In a toy's three-stage gearbox this piece takes the motor's speed down by 3.2 and passes it on. It turns freely on a fixed 1.5 mm steel pin, with z measured along the pin from the gearbox's datum; fixed faces at z = 1.4 and 6.3 limit it. The motor's pinion has 10 teeth of module 0.5 and 20 degrees, profile shift +0.4, lies 10.5 mm away and fills z = 0.2 to 3.4. The driven gear has 34 teeth, shift -0.4, lies 10.75 mm away and fills z = 3.7 to 5.6; its 3.9 mm support post stands beside the lower level. The motor runs at 11,000 rpm and stalls at 2.6 N mm, either way round. Grease is applied once. Make 400,000 a year, quiet and cheap.

A ratio of 3.2 from 10 teeth needs 32, and at 10.75 mm from a 34-tooth gear the small end has 9. Both sets of teeth are moulded as one piece, so they can't slip on each other. Acetal runs quietly on a steel pin.

Nine plain teeth would be deeply undercut. A shift of +0.4 thickens their roots and leaves 0.9 mm of plastic round the bore; the 32-tooth end takes -0.4, so both centre distances stay standard. The teeth are thinned to leave 0.14 mm of backlash in each mesh.

The large end is 1.5 mm wide, from z = 1.6, and lies wholly within the motor pinion's length. Its tip radius of 8.3 mm passes the neighbouring post by about 0.5 mm. The small end runs on to z = 6.1, past the driven gear's face, so end float never uncovers a tooth. That leaves 0.2 mm of play at each end.

At stall the small teeth carry 2.6 × 3.2 / 2.25 = 3.7 N. The bore is 1.65 mm.

The model, in build123d:

```python
"""First gear."""

import math
from build123d import *

def sin(angle):
    return math.sin(math.radians(angle))


def cos(angle):
    return math.cos(math.radians(angle))


def tan(angle):
    return math.tan(math.radians(angle))


def polar(radius, angle, about=(0, 0)):
    return about[0] + radius * cos(angle), about[1] + radius * sin(angle)


SLIP = 0.15  # running clearance on the steel pin, on the diameter
LEAD_IN = 0.3
MODULE, DEDENDUM = 0.5, 1.4
PINION_TOOTH, WHEEL_TOOTH = (0.4, 0.9, 0.04), (-0.4, 1, 0.1)  # profile shift, addendum, thinning
STAGES = [(10, 32), (9, 34), (9, 32)]  # teeth of pinion and wheel, from the motor on
FACES = (1.5, 1.9, 3.7)
LAYERS = (1.6, 3.7, 6.2)
PINION_ENDS = (6.1, 10.2)
GEAR_PIN_D = 1.5
CASE_RIM = 10.4
CUT = Mode.SUBTRACT


def turned(profile, plane=Plane.XY, edges=()):
    """The profile (radius, height) revolved about the plane's normal; edges: (corner, radius) to round."""
    with BuildPart() as solid:
        with BuildSketch(Plane(plane.origin, plane.x_dir, -plane.y_dir)) as section:
            Polygon(*profile, align=None)
            for corner, radius in edges:
                fillet(section.vertices().sort_by_distance((*corner, 0))[0], radius)
        revolve(axis=Axis(plane.origin, plane.z_dir))
    return solid.part


def bore(d, mouth, floor, draft=0):
    """A hole along Z, d at its floor, with a lead-in at its mouth."""
    lead, r = math.copysign(LEAD_IN, floor - mouth), d / 2 + abs(floor - mouth) * tan(draft)
    return turned([(0, mouth), (r + LEAD_IN, mouth), (r, mouth + lead), (d / 2, floor), (0, floor)])


def tip_radius(count, form):
    shift, addendum, thinning = form
    return MODULE * (count / 2 + addendum + shift)


def teeth(count, form):
    """Involute teeth of 20 degrees, one of them on +X."""
    pitch, (shift, addendum, thinning) = MODULE * count / 2, form
    base, tip, root = pitch * cos(20), tip_radius(count, form), pitch - MODULE * (DEDENDUM - shift)
    involute = lambda r: math.degrees(math.sqrt(r * r - base * base) / base - math.acos(base / r))
    half = math.degrees((MODULE * (math.pi / 2 + 2 * shift * tan(20)) - thinning) / (2 * pitch)) + involute(pitch)
    foot = max(base, root)
    flank = [(r, half - involute(r)) for r in (foot + (tip - foot) * part for part in (0, 0.15, 0.4, 0.7, 1))]
    with BuildSketch() as sketch:
        with BuildLine():
            for tooth in (360 * k / count for k in range(count)):
                for way in (-1, 1):
                    Spline(*[polar(r, tooth + way * angle) for r, angle in flank])
                    if root < foot:
                        Line(polar(root, tooth + way * half), polar(foot, tooth + way * half))
                RadiusArc(polar(tip, tooth - flank[-1][1]), polar(tip, tooth + flank[-1][1]), -tip)
                RadiusArc(polar(root, tooth + flank[0][1]), polar(root, tooth + 360 / count - flank[0][1]), -root)
        make_face()
    return sketch.sketch


stage = 0

layer, face = LAYERS[stage], FACES[stage]
with BuildPart() as gear:
    with BuildSketch(Plane.XY.offset(layer)):
        add(teeth(STAGES[stage][1], WHEEL_TOOTH))
    extrude(amount=face)
    with BuildSketch(Plane.XY.offset(layer + face)):
        add(teeth(STAGES[stage + 1][0], PINION_TOOTH))
    extrude(amount=PINION_ENDS[stage] - layer - face)
    add(bore(GEAR_PIN_D + SLIP, layer, CASE_RIM), mode=CUT)

result = gear.part
```
